Under a small quadcopter, eight M3 button-head screws clamp a 2 mm laminate plate from below. The craft lands on gravel, and a scraped socket can't be undone. A washer is needed that protects the head and spares the laminate.

- Screw head: 5.7 mm diameter, 1.65 mm high, driven from below by a hexagon key.
- Plate underside: 2.5 mm above the ground when the craft stands level and empty. Neither washer nor head may touch it then.
- The screw's length allows 0.5 mm of washer between head and plate.
- Neighbouring screws are 15.5 mm apart at the closest.
- Damp grass and dust.
- 8,000 a year.

The washer is a small cup with the screw head inside. Its floor is 0.5 mm thick, as the screw allows, and its rim stands 2.3 mm from the plate. The head ends at 0.5 + 1.65 = 2.15 mm, so the rim meets a flat stone 0.15 mm before the head does, and 0.2 mm remains to level ground.

The recess is 6 mm wide, which clears the head by 0.15 mm all round and leaves the socket open to the key. Outside, the wall tapers from 9 to 7.2 mm, so that it slides over obstacles.

The 9 mm base offers up to 56 mm² of contact with the laminate, where the bare head would have 17 mm².

All surfaces are round about one axis, so the washer is turned from bar. Aluminium 6061-T6 is light and machines quickly, and anodising protects it in wet grass.

The model, in OpenSCAD:

```openscad
// Cone washer, drawn upside down: z = 0 is the face against the plate, and the rim is on top.

$fn = 96;

M3_CLEAR = 3.2;
CONE_D = 9;
CONE_TIP_D = 7.2;
CONE_H = 2.3;
CONE_WEB = 0.5;
CONE_BORE = 6;

// The half section (radius, z) of a round piece.
module revolved(profile) {
    rotate_extrude()
        polygon(profile);
}

module washer() {
    revolved([
        [M3_CLEAR / 2, 0],
        [CONE_D / 2, 0],
        [CONE_D / 2, CONE_WEB],
        [CONE_TIP_D / 2, CONE_H],
        [CONE_BORE / 2, CONE_H],
        [CONE_BORE / 2, CONE_WEB],
        [M3_CLEAR / 2, CONE_WEB]
    ]);
}

washer();
```
